In a swivel drive this arm turns with the output and carries the pin that ends its 180 degree stroke. It is clamped in a 5.7 mm gap between the output plate and a gear wheel by four M3 screws on a 36 mm circle, at 45 degrees to the pin's direction. The wheel's 27.98 mm pilot passes through it, and has a 0.4 mm bevel at its root that the bore's edge must clear. A 4 mm dowel stands 18 mm from the axis, in line with the pin. The pin is a hardened 8 m6 dowel with 0.5 mm chamfers, flush with the arm's front face, 30 mm from the axis. In a crash it takes 850 N sideways, 12.5 mm behind the arm. The housing wall is at 39 mm radius, and at mid stroke a pinion of 6.2 mm diameter stands opposite the pin, 26 mm from the axis, its end dipping 0.5 mm into the gap. Make 2,000 a year.

The wheel rests on this part, so its two faces must be parallel. It is laser cut from S355 plate, bored, drilled and reamed, then ground to 5.7 mm.

The body is a 44 mm disc. Its edge passes the pinion's tips with 26 − 3.1 − 22 = 0.9 mm to spare, while the screw holes keep 2.3 mm of metal outside and 1.8 mm inside, at the bore's chamfer. A lug 16 mm wide leaves 4 mm round the pin and reaches 38 mm, 1 mm short of the wall. Fillets of 3 mm join it to the disc.

The crash moment is 850 × 0.030 = 25.5 N m. The dowel takes it as 1,417 N, or 62 MPa over 4 x 5.7 mm.

The pin is pressed into a 7.98 mm hole with 0.026 to 0.035 mm of interference. Its seat is short for the lever: between the hole's countersink and the pin's chamfer only 4.9 mm bear, and edge pressure comes to about 430 MPa, a fifth above the steel's yield of 355 MPa. The hole's edge yields in a crash, so the plate must change from S355 to S700MC, which is laser cut in the same way and yields at 700 MPa, 1.6 times that pressure. Repeated crashes still need a test.

The model, in FreeCAD:

```python
"""Stop arm. Its face on the output plate is z = 0, the chamfers face the wheel, and the pin lies toward -Y."""

import math
import FreeCAD as App
import Part
from FreeCAD import Vector

CLEAR = {2: 2.4, 2.5: 2.9, 3: 3.4, 4: 4.5}
EDGE = 0.3  # broken edges and lead-ins
LEAD_IN = 0.5
PLAY = 0.02  # of the 4 mm dowel's hole, over the nominal size
PRESS = 0.02  # of the stop pin's hole, under the nominal size
PIN_D = 4
PIN_FREE = PIN_D + PLAY
POCKET_D = 28
ARM_T, ARM_D, ARM_LUG_D, ARM_FILLET = 5.7, 44, 16, 3
STOP_R = 30
STOP_PIN_D = 8
WHEEL_SCREW_R = 18


def polar(radius, angle):
    return radius * math.cos(math.radians(angle)), radius * math.sin(math.radians(angle))


WHEEL_HOLES = [polar(WHEEL_SCREW_R, a) for a in range(45, 360, 90)]
WHEEL_DOWEL, STOP_PIN = (0, -WHEEL_SCREW_R), (0, -STOP_R)


def arm_outline():
    disc_r, lug_r = ARM_D / 2, ARM_LUG_D / 2

    # The fillet touches the disc and the straight side of the lug
    x = lug_r + ARM_FILLET
    y = -math.sqrt((disc_r + ARM_FILLET) ** 2 - x ** 2)
    angle = math.atan2(-y, -x)  # from the fillet's centre to the disc's
    middle = (angle + math.pi) / 2 if angle > 0 else 0
    mx = x + ARM_FILLET * math.cos(middle)
    my = y + ARM_FILLET * math.sin(middle)
    scale = disc_r / (disc_r + ARM_FILLET)
    dx, dy = x * scale, y * scale

    edges = [
        Part.Arc(Vector(dx, dy, 0), Vector(0, disc_r, 0), Vector(-dx, dy, 0)),
        Part.Arc(Vector(-dx, dy, 0), Vector(-mx, my, 0), Vector(-lug_r, y, 0)),
        Part.LineSegment(Vector(-lug_r, y, 0), Vector(-lug_r, -STOP_R, 0)),
        Part.Arc(Vector(-lug_r, -STOP_R, 0), Vector(0, -STOP_R - lug_r, 0), Vector(lug_r, -STOP_R, 0)),
        Part.LineSegment(Vector(lug_r, -STOP_R, 0), Vector(lug_r, y, 0)),
        Part.Arc(Vector(lug_r, y, 0), Vector(mx, my, 0), Vector(dx, dy, 0)),
    ]
    return Part.Face(Part.Wire([e.toShape() for e in edges]))


def hole(place, radius):
    return Part.makeCylinder(radius, ARM_T, Vector(*place, 0))


def countersink_hole(place, radius, sink_radius):
    """Through hole with a 90 degree countersink at the top."""
    depth = sink_radius - radius
    sink = Part.makeCone(radius, sink_radius, depth, Vector(*place, ARM_T - depth))
    return Part.makeCylinder(radius, ARM_T - depth, Vector(*place, 0)).fuse(sink)


arm = arm_outline().extrude(Vector(0, 0, ARM_T))
arm = arm.cut(countersink_hole((0, 0), POCKET_D / 2, POCKET_D / 2 + LEAD_IN))
arm = arm.cut(countersink_hole(STOP_PIN, (STOP_PIN_D - PRESS) / 2, STOP_PIN_D / 2 + EDGE))
arm = arm.cut(hole(WHEEL_DOWEL, PIN_FREE / 2))
for place in WHEEL_HOLES:
    arm = arm.cut(hole(place, CLEAR[3] / 2))

result = arm.removeSplitter()
Part.show(result)
```
